A winch drum's shaft runs in a 6005 bearing at each side plate. Something must hold each bearing in its plate. The datum is the plate's inner face.

- Plate: aluminium, 8 mm thick, with a 56 mm bore and four M4 threads on a 66 mm circle, entered from outside.
- Bearing: 47 mm outside, 12 mm wide, put in from the drum's side, flush with the datum. It must not move outward.
- The shaft's end parts, up to 32 mm in diameter, pass through.
- A reel disc turns 17 mm outside the datum at one plate and overlaps the bearing's surroundings. Screw heads, 2.2 mm high, must clear it too.
- Radial load: up to 1.4 kN at peak motor torque.
- Wet, dirty bay.
- Two per winch, 60 a year.

The bearing is wider than the plate, so a flanged cup carries it. A 55.96 mm pilot fills the plate's bore and takes the radial load: 1.4 kN over 56 × 8 mm is 3 MPa. The screws only hold the cup in place.

The seat is 46.99 mm by 12 mm deep, a light press on the outer ring. It ends at a 2 mm lip with a 41 mm opening, which stops the ring moving outward and lets the 32 mm shaft parts through. Pilot and seat are turned in one chucking, so the shaft's centre follows the plate's bore.

The flange is 76 mm across, enough for M4 heads on the 66 mm circle. At 6 mm thick it ends 14 mm from the datum; with the heads that makes 16.2 mm, 0.8 mm short of the reel disc. Lead-ins of 0.5 mm start both fits. 6061 suits the aluminium plate and turns quickly.

The model, in build123d:

```python
"""Bearing housing. z = 0 is the side plate's inner face."""

import math
from build123d import *

CLEAR = {2.5: 2.9, 3: 3.4, 4: 4.5, 5: 5.5, 6: 6.6, 8: 9.0, 10: 11.0, 12: 13.5}  # ISO 273 medium
BEARING = {"688": (8, 10.6, 16, 5), "608": (8, 12.5, 22, 7), "6000": (10, 15.1, 26, 8), "6804": (20, 23.8, 32, 7), "6005": (25, 32, 47, 12)}  # bore, inner ring, outside, width
LEAD_IN = 0.5
BEARING_GRIP = 0.01
SIDE_T = 8
HOUSING_D, HOUSING_FLANGE_D, HOUSING_FLANGE_T, HOUSING_PCD = 56, 76, 6, 66
UP = (0, 0, 1)
RIGHT = (1, 0, 0)
BACK = (0, 1, 0)
UNDER = (Align.CENTER, Align.CENTER, Align.MAX)
CUT = Mode.SUBTRACT


def at(point, z=UP, x=None):
    """A place whose z axis points the given way."""
    return Plane(origin=point, z_dir=z, x_dir=x or (BACK if abs(z[0]) > 0.99 else RIGHT if abs(z[0]) < 1e-9 else UP)).location


def polar(r, angle, about=(0, 0)):
    return about[0] + r * math.cos(math.radians(angle)), about[1] + r * math.sin(math.radians(angle))


def ring(r, count, start=0, about=(0, 0)):
    return [polar(r, start + k * 360 / count, about) for k in range(count)]


def level(points, z, way=UP):
    """Places at height z on a face that looks up or down."""
    return [at((x, y, z), way) for x, y in points]


def outline(points, plane=Plane.XY):
    """A closed polygon as a sketch."""
    turn = sum(a[0] * b[1] - a[1] * b[0] for a, b in zip(points, [*points[1:], points[0]]))
    with BuildSketch(plane) as sketch:
        Polygon(*(points if turn > 0 else points[::-1]), align=None)
    return sketch.sketch


def turned(points, mode=Mode.ADD):
    """Revolves a half section of (radius, z) about the z axis."""
    revolve(outline(points, Plane.XZ), Axis.Z, mode=mode)


def holes(places, d, depth):
    """Holes that go in along each place's -z."""
    with Locations(*places):
        Cylinder(d / 2, depth, align=UNDER, mode=CUT)


def bearing_seat(name):
    """Diameter and depth of the seat of an outer ring."""
    return BEARING[name][2] - BEARING_GRIP, BEARING[name][3]


outside, width = bearing_seat("6005")
r, top = HOUSING_D / 2 - 0.02, SIDE_T + HOUSING_FLANGE_T
with BuildPart() as piece:
    turned([(outside / 2 + LEAD_IN, 0), (r - LEAD_IN, 0), (r, LEAD_IN), (r, SIDE_T), (HOUSING_FLANGE_D / 2, SIDE_T), (HOUSING_FLANGE_D / 2, top),
            (20.5, top), (20.5, width), (outside / 2, width), (outside / 2, LEAD_IN)])
    holes(level(ring(HOUSING_PCD / 2, 4, 45), top), CLEAR[4], HOUSING_FLANGE_T)

result = piece.part
```
